Design the wheel body that drives a 355 g toy across hard floors. Measure from the middle plane of its tyre, outboard positive. The tyre is soft, 28 mm outside, 5.5 wide, with a bore of 23.4 and a shallow V-groove, 0.5 deep, round the middle of the bore.

The axle is a 2 mm steel hexagon that ends at +1.5. The wheel must stay on it for life and carry 40 mN m. It also sets how far the axle goes in, because the parts inboard are stacked against the wheel: their last face lies at −12.3 and pushes outward with 3.5 N. The body's opening leaves 3.5 mm either side of the middle plane for the tyre, and a hub under 4 mm in radius inboard of that. We need 100,000 a year.

The wheel has to grip, drive and act as a length stop, with no extra fastener. I mould it in acetal, which is tough enough to hold a press fit on steel.

The hexagonal bore is 1.92 across flats on the 2 mm axle, over 9 mm including a short lead-in cone. It is blind: its floor at +1.5 stops the axle, so the press needs no gauge and the stack's length comes from the moulding. Ahead of the grip, the bore opens to 2.4 mm round, which clears the hexagon's corners and guides it in.

The hub runs in to −12.3 to meet the stack. It is 4.6 mm across at that end and grows toward the web by the draft.

The 24 mm rim stretches the tyre by 0.6 mm, and a 0.5 mm bead in the groove stops it creeping off. A 1.3 mm web in the middle plane joins rim and hub, with matching recesses on both sides.

CAD program (CadQuery, mm):

```python
"""Drive wheel. The left wheel drives alone, so that the toy can turn without scrubbing."""

import math
import cadquery as cq

DRAFT = 0.6
PLAY = 0.2  # running fits of mouldings, on the diameter
SIDES = (-1, 1)
LINK_Y = 14.5
LINK_T = 2.6
TYRE_W = 5.5
TRACK = 59
RIM_D = 24
HEX_PRESS = 1.92
AXLE_L = 62
AXLE_BORE = 2.4
HUB_Y, HUB_GRIP, RIM_BEAD = LINK_Y + LINK_T / 2 + PLAY + 1.2, 9, 0.5  # HUB_Y is the stack's last face, from the toy's middle


def tan(degrees):
    return math.tan(math.radians(degrees))


def post(d, root, tip, draft=DRAFT):
    """A boss or core pin along z: d across at its tip, and wider toward its root by the draft."""
    length = abs(tip - root)
    cone = cq.Solid.makeCone(
        d / 2 + length * tan(draft), d / 2, length, cq.Vector(0, 0, root), cq.Vector(0, 0, tip - root)
    )
    return cq.Workplane(obj=cone)


def lead_in(d, z, way, by=0.3):
    """The chamfer at the mouth of a bore of d on the z axis; way points into the bore."""
    return post(d - 0.6, z - way * 0.1, z + way * (by + 0.3), draft=45)


def both_sides(half):
    """A symmetric outline from its half at y >= 0."""
    return half + [(x, -y) for x, y in reversed(half) if y]


def bead(radius):
    """The ring round a rim that keeps the tyre on."""
    return (
        cq.Workplane("XZ")
        .polyline(both_sides([(radius + RIM_BEAD, 0.3), (radius - 0.1, 1), (radius - 1, 1)]))
        .close()
        .revolve(360, (0, 0), (0, 1))
    )


def wheel_body(hub, inner_end):
    """z points outward, from the middle of the tyre."""
    half = TYRE_W / 2
    wheel = cq.Workplane("XY", origin=(0, 0, -half)).circle(RIM_D / 2).extrude(TYRE_W).union(bead(RIM_D / 2))
    for side in SIDES:
        wheel = wheel.cut(post(RIM_D - 2.8, side * (half + 1), side * 0.65))
    return wheel.union(post(hub, 0, half)).union(post(hub, 0, inner_end - TRACK / 2))


def hub_bore():
    """The axle is pressed down to the floor of this bore; this floor and the one in the part at the axle's other end set the length of all that lies between them."""
    floor, mouth = (AXLE_L - TRACK) / 2, HUB_Y - TRACK / 2
    return (
        cq.Workplane("XY", origin=(0, 0, mouth))
        .polygon(6, 2 * HEX_PRESS / math.sqrt(3))
        .extrude(floor - mouth)
        .union(post(AXLE_BORE, mouth - 1, floor - HUB_GRIP))
        .union(post(HEX_PRESS - 0.2, floor - HUB_GRIP, floor - HUB_GRIP + 0.9, draft=20))
        .union(lead_in(AXLE_BORE, mouth, 1))
    )


result = wheel_body(4.6, HUB_Y).cut(hub_bore())
```
